- Keeps hard points off a soft lithium pouch in a crash; one for each small quadcopter, 20 a year.
- Datum: centre of the pouch's top face, which is 27.5 × 20 mm with edges rounded at 1.8 mm radius.
- Screw heads, 2.8 mm wide, hang 1.45 mm above it at x -12 and x 8, y ±10.
- Two contact pins hang 1.4 above it at x 11.7, y ±1.3.
- A contact block hangs 0.4 above it, and reaches inward to x 13.4. Its two barrels hang 0.95 above it, and reach to x 13.1.
- The pouch goes in from below, and must not be squeezed at rest.

What hangs lowest over the pouch's face, apart from the block and its barrels, is the pair of pins at 1.4 mm. A foam 1 mm thick leaves 0.4 mm there and 0.45 under the screw heads, so neither presses on the pouch at rest. In a crash the heads, pins and barrels meet foam first, well before the pouch can reach the block.

The contact block hangs too low to pass over the foam, so the pad has to end before x 13.4. At 26.5 mm long it ends at 13.25, where the barrels dent its edge by 0.05 mm; soft foam gives that much. The pouch runs on to x 13.75, but rounds off: at x 13.4 it is already 1.8 - √(1.8² - 1.45²) = 0.7 mm down, and so 1.1 mm below the block. Only a blow that squeezes the foam under the pins by 1.1 - 0.4 = 0.7 of its 1 mm brings the two together, so that end gets no foam of its own. The pad is 19 mm wide, 0.5 mm inside the pouch on each side, and reaches under the inner part of the screw heads.

It is laser-cut from adhesive-backed sheet and stuck to the pouch, so it comes out with it.

The model, in FreeCAD:

```python
"""Cell pad."""

import FreeCAD as App
import Part
from FreeCAD import Vector

CELL_PAD_L, CELL_PAD_W, CELL_PAD_T = 26.5, 19, 1  # keeps pins and screw heads off the pouch in a crash

pad = Part.makeBox(CELL_PAD_L, CELL_PAD_W, CELL_PAD_T, Vector(-CELL_PAD_L / 2, -CELL_PAD_W / 2, 0))

result = pad
Part.show(result)
```
